- Closes a robotic mower's electronics housing against water jets and carries its outer covers.
- Datum: ground under the drive axle's middle; x across, y rearward, z up; mm.
- Below: housing edge 3.5 wide at z160, plan 252 wide (300 at the nose), y-368 to 130. Sponge seal 5.6x5, to be squeezed by a third; 15 screws of 3.5 from below, ears at z154.
- Inside at (0,-141): motor cup, top z217, in a fixed drum of radius 38 and the same height; round it a turning sleeve, radius about 40, top z201.6, which may rise 1 mm at most. The motor's 4 mm lead leaves toward the nose at z209.
- Knob shaft, diameter 16, at (0,-66), O-ring 16x2 at z218; a spring of 29 outside pushes up round it with 20 N.
- White shell: screws at (±113,±50) z225, (±137,-312) z190. Its wheel arches are open inward above the roof; the lid backs them at x±97, up to z238.
- Deck: screws at (±56,95), (±56,-110), (±56,-284), all z225. Its panel wall stands on a foam gasket 5x4 round a plug opening at (0,-233).
- These twelve cover screws, of 3.5, come from inside, each with a sealing washer 8 across under its head.
- Cable holes 16: (0,-338), (66,-246). Vent M12: (-66,-246).
- 60,000 yearly.

The cup's top at 217 sets the roof: 225 outside with a 3.3 mm wall leaves nearly 5 mm above it. Toward the nose the lid drops to 174, and columns rise from there to the cover screws that stand outside the high part.

PP-GF30 keeps the long sealing edge stiff between screws, and a straight-pull mould forms everything.

The seal sits in a groove about 5 mm wide, so the 5.6 mm sponge grips by itself while the lid is turned over. The groove's roof is at 163.3, so the edge at 160 squeezes 5 mm to 3.3. The bosses for the 15 screws stand outside the seal and need no sealing.

A collar under the roof ends 0.7 mm above the sleeve and holds it down. The knob's boss is coned outside to centre the spring, and coned inside to lead in the O-ring. Ribs 8 to 10 mm deep stiffen the roof. A channel on top grips the panel gasket.

CAD program (build123d, mm):

```python
"""Lid."""

import math
from functools import cache
from build123d import *

SIDES = (-1, 1)
WALL = 3
TUB_WALL = 3.8
LID_WALL = 3.3
DRAFT = 1
FINE_DRAFT = 0.6
DISC_Y = -141
ARCH_WALL_X, ARCH_WALL_L, ARCH_WALL_Z = 97, 110, 238
LID_LOW, LID_HIGH, NOSE_SEAT_Z, COLUMN_D = 174, 225, 190, 17
ARCH_POSTS = [(s * 113, y) for s in SIDES for y in (-50, 50)]
NOSE_POSTS = [(s * 137, -312) for s in SIDES]
DECK_POSTS = [(s * x, y) for s in SIDES for x, y in ((56, 95), (56, -110), (56, -284))]
PANEL_BOARD_Y = -207
PANEL_ROOM = [(19, -266, 2.5), (19, -213, 4), (35, -213, 4), (35, -117, 4)]
PANEL_WALL = 1.8
PANEL_GASKET = (5, 4)
PANEL_CHANNEL_Z = 223.8
PANEL_OPENING = (26, 20)
LID_TONGUE = (52, 76, 6, 0, -235)
LARGE = (3.5, 2.8, 4, 7.6)
MODULE, RING_TEETH, KNOB_TEETH = 1.5, 65, 35
KNOB_Y = DISC_Y + MODULE * (RING_TEETH + KNOB_TEETH) / 2
KNOB_HUB_D = 16
TUB_PLAN = [(0, 130, 0), (85, 130, 20), (126, 85, 20), (126, -268, 20), (150, -292, 15), (150, -347, 15), (128, -368, 15), (0, -368, 0)]
DOME_PLAN = [(0, 120, 0), (78, 120, 15), (106, 89, 15), (106, -224, 20), (0, -224, 0)]
EAR_Z = 154
TONGUE_Z = 160
GROOVE_Z = 163.3
EARS = [(0, -376.5, 270), *((s * x, y, 90 - s * (90 - way)) for s in SIDES for x, y, way in
                            ((45, 138.5, 90), (111.8, 113.2, 42.3), (134.5, 58, 0), (134.5, -58, 0), (134.5, -190, 0), (158.5, -319, 0), (102, -376.5, -90)))]
GROMMETS, GROMMET_HOLE, VENT_AT = [(0, -338), (66, -246)], 16, (-66, -246)
POST_SEATS = [(*at, z) for spots, z in ((ARCH_POSTS + DECK_POSTS, LID_HIGH), (NOSE_POSTS, NOSE_SEAT_Z)) for at in spots]
LOCATING_POSTS = (ARCH_POSTS[0], DECK_POSTS[1])
POST_HOLES = (3.7, 4.7)
CUP_D = 68
SLEEVE_TOP = 201.6
SLEEVE_PLAY = 0.7
KNOB_SEAL_Z = 217
PANEL_PLUGS = {"control": (0, -26), "keypad": (0, 52.4), "display": (-14.2, 15), "rain": (13, 53.2)}


def tan(degrees):
    return math.tan(math.radians(degrees))


def both(half):
    """The corners of a symmetric outline, from those at x >= 0."""
    return [*half, *((-c[0], *c[1:]) for c in reversed(half) if c[0])]


def oblong(w, length, r=0, x=0, y=0):
    return [(x + a * w / 2, y + b * length / 2, r) for a, b in ((-1, -1), (1, -1), (1, 1), (-1, 1))]


def outline(corners, z=0, grow=0):
    """A closed wire at height z through corners (x, y, radius), moved outward by grow."""
    if sum(a[0] * b[1] - a[1] * b[0] for a, b in zip(corners, [*corners[1:], corners[0]])) < 0:
        corners = corners[::-1]
    spots, bends = [Vector(c[0], c[1], z) for c in corners], []
    for k, (corner, p) in enumerate(zip(corners, spots)):
        a, b = (p - spots[k - 1]).normalized(), (spots[(k + 1) % len(spots)] - p).normalized()
        turn = math.atan2(a.cross(b).Z, a.dot(b))
        p += Vector(a.Y + b.Y, -a.X - b.X) * (grow / (1 + a.dot(b)))
        r = max(corner[2] + grow * math.copysign(1, turn), 0.3) if len(corner) > 2 and corner[2] else 0
        run = r * abs(math.tan(turn / 2))
        bends.append((p - a * run, p + (b - a).normalized() * (r / math.cos(turn / 2) - r), p + b * run) if r else (p,))
    edges = []
    for bend, following in zip(bends, [*bends[1:], bends[0]]):
        edges += [Edge.make_three_point_arc(*bend)] if len(bend) > 1 else []
        edges.append(Edge.make_line(bend[-1], following[0]))
    return Wire(edges)


def prism(corners, z0, z1, grow=0, draft=DRAFT):
    """The outline at z0, drawn to z1; it narrows on the way by the draft, or widens if that is negative."""
    if not draft:
        return Solid.extrude(Face(outline(corners, z0, grow)), (0, 0, z1 - z0))
    return Solid.make_loft([outline(corners, z0, grow), outline(corners, z1, grow - abs(z1 - z0) * tan(draft))], ruled=True)


def peg(at, z0, z1, d, draft=FINE_DRAFT):
    """A round boss or hole at (x, y), d across at z0, that narrows toward z1."""
    base = Plane((*at, z0), x_dir=(1, 0, 0), z_dir=(0, 0, math.copysign(1, z1 - z0)))
    return Solid.make_cone(d / 2, d / 2 - abs(z1 - z0) * tan(draft), abs(z1 - z0), base) if draft else Solid.make_cylinder(d / 2, abs(z1 - z0), base)


def rib(a, b, z0, z1, t=1.8):
    """A rib from a to b, t thick at its root z0."""
    side = Vector(a[1] - b[1], b[0] - a[0]).normalized() * (t / 2)
    return prism([(p[0] + s * side.X, p[1] + s * side.Y) for p, s in ((a, 1), (a, -1), (b, -1), (b, 1))], z0, z1, draft=FINE_DRAFT)


def turned(profile, at=(0, 0)):
    """A profile (radius, z, corner radius) revolved about the upright through (x, y)."""
    return Pos(*at) * Solid.revolve(Plane.XZ * Face(outline(profile)), 360, Axis.Z)


def panel_gasket_outline(side):
    """The gasket's outer (1) or inner (-1) edge; the panel's wall stands on its middle."""
    grow = (PANEL_WALL + side * PANEL_GASKET[0]) / 2
    return both([(x + grow, y + grow * way, r + grow * turn) for (x, y, r), way, turn in zip(PANEL_ROOM, (-1, -1, -1, 1), (1, -1, 1, 1))])


def closed(half):
    """both(), for an outline that crosses the centre line square."""
    return both([c for c in half if c[0]])


def lid_body(wall):
    """The lid's low nose, its dome with a tongue for the plug opening, and the columns that carry the shell and the deck; or the room inside them."""
    low = prism(closed(TUB_PLAN), TONGUE_Z - 4 if wall else GROOVE_Z + 1, LID_LOW - wall, -TUB_WALL - 0.1 - wall, 1.5)
    bays = [prism(oblong(30, COLUMN_D, 8, x - math.copysign(15 - COLUMN_D / 2, x), y), LID_LOW - 4, LID_HIGH - wall, -wall, FINE_DRAFT) for x, y in ARCH_POSTS]
    columns = [peg(at, LID_LOW - 4, z - wall, COLUMN_D - 2 * wall) for spots, z in ((DECK_POSTS[2::3], LID_HIGH), (NOSE_POSTS, NOSE_SEAT_Z)) for at in spots]
    return low.fuse(prism(closed(DOME_PLAN), LID_LOW - 4, LID_HIGH - wall, -wall, 2.5), prism(oblong(*LID_TONGUE), LID_LOW - 4, LID_HIGH - wall, -wall), *bays, *columns)


@cache
def make_lid():
    plan, roof, lip_z = closed(TUB_PLAN), LID_HIGH - LID_WALL, TONGUE_Z - 2.5
    collar = turned([(CUP_D / 2 + 4.6, SLEEVE_TOP + SLEEVE_PLAY), (CUP_D / 2 + 7.2, SLEEVE_TOP + SLEEVE_PLAY), (CUP_D / 2 + 7.5, LID_HIGH), (CUP_D / 2 + 4.3, LID_HIGH)], (0, DISC_Y))
    # The knob's boss is coned outside for the spring, and inside for the O-ring
    mouth = KNOB_SEAL_Z - 1.7
    knob_boss = turned([(0, mouth), (11.1, mouth), (11.9, mouth + 2.5), (12, LID_HIGH), (0, LID_HIGH)], (0, KNOB_Y))
    with BuildPart() as room:
        add(lid_body(LID_WALL))
        add([collar - prism(oblong(14, 30, y=DISC_Y - CUP_D / 2), 190, 230), knob_boss,
             *(rib((s * 80, -222), (s * 80, 118), LID_HIGH, roof - 10, 2.4) for s in SIDES), *(rib((s * 28, -92), (s * 28, 118), LID_HIGH, roof - 8, 2.4) for s in SIDES),
             *(rib((-103, y), (103, y), LID_HIGH, roof - 9, 2.4) for y in (-90, -30, 25, 75))], mode=Mode.SUBTRACT)
    with BuildPart() as lid:
        add(prism(plan, lip_z, GROOVE_Z + WALL, 2.8, 1.5))
        add([lid_body(0), *(peg((x, y), lip_z, z, 8.4, DRAFT) for x, y, _ in EARS for z in (EAR_Z, EAR_Z + 16.5)),
             *(Pos(x, y) * Rot(0, 0, way) * tie for x, y, way in EARS
               for tie in (prism(oblong(6, 4.6, x=-4.6), lip_z, GROOVE_Z + 2), rib((-14, 0), (-2.4, 0), GROOVE_Z + 1, EAR_Z + 16, 2.6)))])
        add([rib((s * ARCH_WALL_X, -ARCH_WALL_L / 2), (s * ARCH_WALL_X, ARCH_WALL_L / 2), LID_HIGH - 1, ARCH_WALL_Z, 2) for s in SIDES])  # the backs of the wheel arches
        groove = prism(plan, lip_z - 1, GROOVE_Z, 0.7, 1.5) - prism(plan, lip_z - 2, GROOVE_Z + 1, -TUB_WALL - 0.8, -1.5)
        channel = prism(panel_gasket_outline(1), PANEL_CHANNEL_Z, LID_HIGH + 1, -0.15, -DRAFT) - prism(panel_gasket_outline(-1), PANEL_CHANNEL_Z, LID_HIGH + 1, 0.15)
        knob_bore = turned([(0, mouth), (10.5, mouth), (9.65, KNOB_SEAL_Z), (9.6, KNOB_SEAL_Z + 2.6), (KNOB_HUB_D / 2 + 1.1, KNOB_SEAL_Z + 2.6), (KNOB_HUB_D / 2 + 0.3, KNOB_SEAL_Z + 3.6),
                            (KNOB_HUB_D / 2 + 0.18, LID_HIGH + 1), (0, LID_HIGH + 1)], (0, KNOB_Y))
        add([room.part, groove, channel, knob_bore, *(peg((x, y), EAR_Z - 1, EAR_Z + 14.2, LARGE[1]) for x, y, _ in EARS),
             *(peg((x, y), z + 1, z - 4, POST_HOLES[(x, y) not in LOCATING_POSTS], -FINE_DRAFT) for x, y, z in POST_SEATS),
             *(peg(at, LID_LOW + 1, LID_LOW - 4, d, -DRAFT) for spots, d in ((GROMMETS, GROMMET_HOLE), ([VENT_AT], 12.2)) for at in spots),
             prism(oblong(*PANEL_OPENING, 4, 0, PANEL_BOARD_Y + PANEL_PLUGS["control"][1]), LID_HIGH + 1, roof - 1, draft=-3)], mode=Mode.SUBTRACT)
    return lid.part


result = make_lid()
```
